Inside a firefighting robot, water comes in level from the rear and must turn up to the cannon. I need the pipe between the two end fittings.

Datum: the point where the level axis and the upright axis cross. The upper fitting is a stainless flange with a weld socket 77 mm in bore; the socket's floor lies 228 mm above the datum. The rear fitting is a stainless inlet with the same socket, its floor 636 mm aft. Both sockets are 16 mm deep. Battery cables cross 120 mm below the level axis.

The pipe passes 40 L/s and is proved at 16 bar. It is out of reach once the hull is closed, and a leak would run onto the electronics, so keep joints under pressure to a minimum. It stays wet between calls. Yearly need: 60.

The fewest joints are the two at the fittings, so the pipe is one length with one bend. A bought elbow would add two welds under pressure.

Stock pipe of 76.1 × 4 mm fits the 77 mm sockets. In stainless 304 it welds to both fittings and stands being left wet. Its 68 mm bore carries 40 L/s at 11 m/s, and 16 bar gives 1.6 × 68 / 8 = 14 MPa, so the thinning on the outside of the bend doesn't matter.

It is bent on a mandrel to a radius of 152 mm, twice its diameter. That leaves 228 - 152 = 76 mm of straight pipe at the upper end, one diameter for the bender to grip, and 484 mm at the rear. The pipe clears the cables by 82 mm.

After bending, 2 mm is cut off each end, which leaves 74 and 482 mm straight. A pipe that touched the floors of the sockets would leave the welds no room to shrink, and they could crack. It is tacked and welded with that 2 mm gap at each floor, and still stands 14 mm deep in each socket.

The part in CadQuery (millimetres):

```python
"""Feed pipe. z runs up and y aft; the datum, where the two axes cross, lies at z = 636."""

import cadquery as cq

FLANGE_T = 20
PIPE_D = 76.1
PIPE_WALL = 4
REAR = 660
INLET_Z = 636
PLINTH_T = 12
PLINTH_Z = 880
FEED_R = 152
FEED_SOCKET = 16
WELD_GAP = 2  # at each socket's floor, so that the welds can shrink

FEED_FLANGE_Z = PLINTH_Z - PLINTH_T - FLANGE_T
INLET_L = 40
FEED_TOP = FEED_FLANGE_Z + FEED_SOCKET - WELD_GAP
FEED_END = REAR - INLET_L + FEED_SOCKET - WELD_GAP

# The centre line of the bent tube, as straights and an arc
FEED_LINE = (
    cq.Workplane("YZ")
    .moveTo(0, FEED_TOP)
    .lineTo(0, INLET_Z + FEED_R)
    .tangentArcPoint((FEED_R, INLET_Z), relative=False)
    .lineTo(FEED_END, INLET_Z)
)

result = (
    cq.Workplane("XY", origin=(0, 0, FEED_TOP))
    .circle(PIPE_D / 2)
    .circle(PIPE_D / 2 - PIPE_WALL)
    .sweep(FEED_LINE)
)
```
